A lift-out door panel covers the electrical bay of a workshop cabinet. It lies flush in an opening 612 mm wide and 550 mm high in a front sheet 1.52 mm thick, against a rebate whose clear opening is 596 x 534 mm. From the centre of the opening, two bought slide latches sit 178 mm to each side and 239 mm up; each has a body 34 mm wide and 40 mm high, slides 8 mm down to open, and is covered by a plate of 42 x 55 mm. Two hooks, 40 mm wide, are welded behind the lower edge, also 178 mm to each side, and a 500 mm length of 38.1 mm square tube is welded across the back at mid-height. Technicians lift the door out by hand. Yearly need: 150.

To lie flush, the door takes the front sheet's thickness, 1.52 mm. It is flat DC01 steel, laser-cut. The tube behind it gives the stiffness, so the edges need no folds.

At 608 x 546 mm it leaves a 2 mm gap all round, enough for paint and for tilting the door out over its hooks. It still laps the rebate by 6 mm on every side, which keeps chips out.

Each latch gets a cut-out of 34 x 48 mm: the 40 mm body plus its 8 mm of travel. The latch's own plate, 55 mm high, covers the slot while the latch is shut. The cut-outs end 10 mm below the door's top edge, so the bolts reach behind the rebate while a closed strip of sheet remains above them. The panel weighs about 4 kg before its welded parts, light enough to lift by hand.

The part in CadQuery (millimetres):

```python
"""Door."""

import cadquery as cq

SKIN = 1.52
DOOR_Z = 504
DOOR_W = 608
DOOR_H = 546
LATCH_SPAN = 356
LATCH_Z = 743
LATCH_BODY = (34, 40)
LATCH_THROW = 8

door = (
    cq.Workplane("XY")
    .rect(DOOR_W, DOOR_H)
    .extrude(SKIN)
    .edges("|Z")
    .fillet(2)
    .faces(">Z")
    .workplane(origin=(0, 0, 0))
    .pushPoints([(x, LATCH_Z - DOOR_Z) for x in (-LATCH_SPAN / 2, LATCH_SPAN / 2)])
    .rect(LATCH_BODY[0], LATCH_BODY[1] + LATCH_THROW)
    .cutThruAll()
)

result = door
```
